What holds a robot car's wheel on its drive is a visible cap in the middle of the hub. It also clamps the two hub halves together.

Heights from the wheel's middle plane, outward:
- Hub recess: floor at 1.5, radius 14.2 there and 14.4 at 11. The wheel's face is at 15.
- Hexagonal sleeve in the recess: 15 mm across flats, up to 5.5.
- Drive hexagon ends at 6, with an M3 thread on the axis. An M3 x 6 pan head screw, head 5.6 mm across, needs 4 mm of thread.
- Three 2.2 mm tapping screws come from behind on radius 10.7 at 30°, 150° and 270°, through 4.8 mm holes in the floor. Their tips reach 5. Collars fill those holes up to 0.5.
- Side force on the wheel: 11 N.
- It is seen from outside; 4,000 a year.

Two clamping jobs meet here, so the heights come first. A web at 6 mm rests on the drive hexagon, and 2 mm of nylon lies under the M3 head, which leaves the screw its 4 mm of thread. A skirt 1.4 mm thick stands on the recess floor, to press the hub halves together.

Three posts of 4.6 mm pass through the floor holes and end at 0.7 mm, 0.2 mm clear of the collars. Their 1.75 mm pilot holes give the tapping screws 4.3 mm of grip. Posts that reached the collars would touch down together with the skirt, with no gap to spare: one moulded 0.1 mm too long would hold the skirt off the floor, and the outer hub half would stay loose by that 0.1 mm.

I mould it in black PA6, which is tough enough for thread-forming screws. The cavity forms the crown and the core forms skirt and posts, so the mould needs no slides. Eight pockets from the front leave spokes and a closed 1.5 mm web, and avoid a thick disc that would sink. The crown is at 12.8 mm, protected below the wheel's face. Radius 14.1 leaves about 0.3 mm to the recess, and the spokes' front edges are rounded by 0.4 mm.

The model, in FreeCAD:

```python
"""Hub centre."""

from math import asin, atan2, hypot, pi, radians, sin, cos, sqrt, tan
import FreeCAD as App
import Part
from FreeCAD import Vector

WIDTH = 255
WHEEL_W = 30
WHEEL_Y = (WIDTH - WHEEL_W) / 2  # a wheel's middle plane
M3_CLEAR = 3.4
COUPLER_L = 20
COUPLER_Y = 98.5
HUB_FLOOR = 1.5
DRAFT = 1
ROOT_R = 0.5
HUB_SCREWS, HUB_SCREW_R, HUB_SCREW_ANGLE = 3, 10.7, 30
POST_D = 4.6
COLLAR_H = 0.5
POST_Z = COLLAR_H + 0.2  # the posts stop short of the collars, so that the skirt presses on the floor
HUB_SCREW_PILOT = 1.75
CENTRE_R, CENTRE_RIM_Z, CENTRE_CROWN_Z, CENTRE_EDGE_R, CENTRE_BORE = 14.1, 11.5, 12.8, 0.6, 7.5
SPOKES, WINDOW_IN, WINDOW_OUT, WINDOW_CORNER = 8, (5.7, 1.05), (12.3, 3.3), 0.7  # a window's inner and outer corner
SPOKE_EDGE_R = 0.4
SEAT_Z = COUPLER_Y + COUPLER_L - WHEEL_Y  # the centre bears on the coupler's end
WEB_T, SCREW_SEAT_T, SKIRT_T = 1.5, 2, 1.4
SLOPE = tan(radians(DRAFT))
Z_AXIS = Vector(0, 0, 1)


def round_corners(solid, corners, radius):
    edges = [e for e in solid.Edges if isinstance(e.Curve, Part.Circle)
             and any(hypot(e.Curve.Radius - x, e.Curve.Center.z - z) < 0.01 for x, z in corners)]
    return solid.makeFillet(radius, edges)


def window_wire(z, grow):
    """A window's outline with rounded corners, offset outwards by grow."""
    (inner, inner_half), (outer, outer_half) = WINDOW_IN, WINDOW_OUT
    side = Vector(outer - inner, outer_half - inner_half, 0).normalize()
    normal = Vector(-side.y, side.x, 0)
    outer_r = hypot(outer, outer_half)

    # centres of the inner and outer corner arcs
    c_in = Vector(inner + WINDOW_CORNER, inner_half + WINDOW_CORNER * (side.y - 1) / side.x, 0)
    along = c_in.dot(side)
    reach = sqrt(along**2 - c_in.dot(c_in) + (outer_r - WINDOW_CORNER)**2) - along
    c_out = c_in + side * reach
    radial = Vector(c_out).normalize()
    back = Vector(-1, 0, 0)
    r = WINDOW_CORNER + grow

    a = c_out + radial * r
    ab = c_out + (radial + normal).normalize() * r
    b = c_out + normal * r
    c = c_in + normal * r
    cd = c_in + (normal + back).normalize() * r
    d = c_in + back * r

    def up(p):
        return Vector(p.x, p.y, z)

    def down(p):
        return Vector(p.x, -p.y, z)

    return Part.Wire([
        Part.Arc(up(a), up(ab), up(b)).toShape(),
        Part.LineSegment(up(b), up(c)).toShape(),
        Part.Arc(up(c), up(cd), up(d)).toShape(),
        Part.LineSegment(up(d), down(d)).toShape(),
        Part.Arc(down(d), down(cd), down(c)).toShape(),
        Part.LineSegment(down(c), down(b)).toShape(),
        Part.Arc(down(b), down(ab), down(a)).toShape(),
        Part.Arc(down(a), Vector(outer_r + grow, 0, z), up(a)).toShape(),
    ])


foot, edge_z = CENTRE_R - SLOPE * CENTRE_RIM_Z, CENTRE_RIM_Z - CENTRE_EDGE_R

# section
points = [Vector(x, 0, z) for x, z in [
    (CENTRE_BORE / 2, CENTRE_CROWN_Z),
    (CENTRE_BORE / 2 - 0.1, SEAT_Z + SCREW_SEAT_T),
    (M3_CLEAR / 2, SEAT_Z + SCREW_SEAT_T),
    (M3_CLEAR / 2, SEAT_Z),
    (foot - SKIRT_T - 0.1, SEAT_Z),
    (foot - SKIRT_T, HUB_FLOOR),
    (foot, HUB_FLOOR),
    (CENTRE_R, edge_z),
]]
rim = Vector(CENTRE_R - CENTRE_EDGE_R, 0, CENTRE_RIM_Z)

edge_r = CENTRE_EDGE_R * 1.05
half_chord = CENTRE_EDGE_R / sqrt(2)
sagitta = edge_r - sqrt(edge_r**2 - half_chord**2)
edge_mid = (points[-1] + rim) * 0.5 + Vector(1, 0, 1).normalize() * sagitta

# the crown is level at the bore
run, drop = rim.x - CENTRE_BORE / 2, CENTRE_CROWN_Z - CENTRE_RIM_Z
crown_r = (run**2 + drop**2) / (2 * drop)
half_angle = asin(run / crown_r) / 2
crown_mid = Vector(CENTRE_BORE / 2 + crown_r * sin(half_angle), 0, CENTRE_CROWN_Z - crown_r * (1 - cos(half_angle)))

section = [Part.LineSegment(p, q).toShape() for p, q in zip(points, points[1:])]
section.append(Part.Arc(points[-1], edge_mid, rim).toShape())
section.append(Part.Arc(rim, crown_mid, points[0]).toShape())
centre = Part.Face(Part.Wire(section)).revolve(Vector(0, 0, 0), Z_AXIS, 360)
centre = round_corners(centre, [(CENTRE_BORE / 2 - 0.1, SEAT_Z + SCREW_SEAT_T), (foot - SKIRT_T - 0.1, SEAT_Z), (foot, HUB_FLOOR)], ROOT_R)

# windows between the spokes
floor_z = SEAT_Z + WEB_T
pocket_h = CENTRE_CROWN_Z - SEAT_Z
pocket = Part.makeLoft([window_wire(floor_z, 0), window_wire(floor_z + pocket_h, pocket_h * SLOPE)], True, True)
centre = centre.cut([pocket.rotated(Vector(0, 0, 0), Z_AXIS, i * 360 / SPOKES) for i in range(SPOKES)])
if centre.ShapeType != "Solid":
    centre = centre.Solids[0]

# the window on +X keeps a sharp rim
rims = []
for e in centre.Edges:
    c = e.CenterOfMass
    if c.z > CENTRE_RIM_Z and hypot(c.x, c.y) > 1 and abs(atan2(c.y, c.x)) > pi / SPOKES:
        rims.append(e)
centre = centre.makeFillet(SPOKE_EDGE_R, rims)
centre = centre.makeFillet(ROOT_R, [e for e in centre.Edges if abs(e.CenterOfMass.z - floor_z) < 1e-4 and e.BoundBox.ZLength < 0.01])

# screw posts
posts, pilots = [], []
for i in range(HUB_SCREWS):
    angle = radians(HUB_SCREW_ANGLE + i * 360 / HUB_SCREWS)
    base = Vector(HUB_SCREW_R * cos(angle), HUB_SCREW_R * sin(angle), POST_Z)
    posts.append(Part.makeCone(POST_D / 2, POST_D / 2 + 0.06, SEAT_Z - POST_Z, base))
    pilots.append(Part.makeCylinder(HUB_SCREW_PILOT / 2, SEAT_Z - POST_Z, base))
centre = centre.fuse(posts).removeSplitter().cut(pilots)

result = centre
Part.show(result)
```
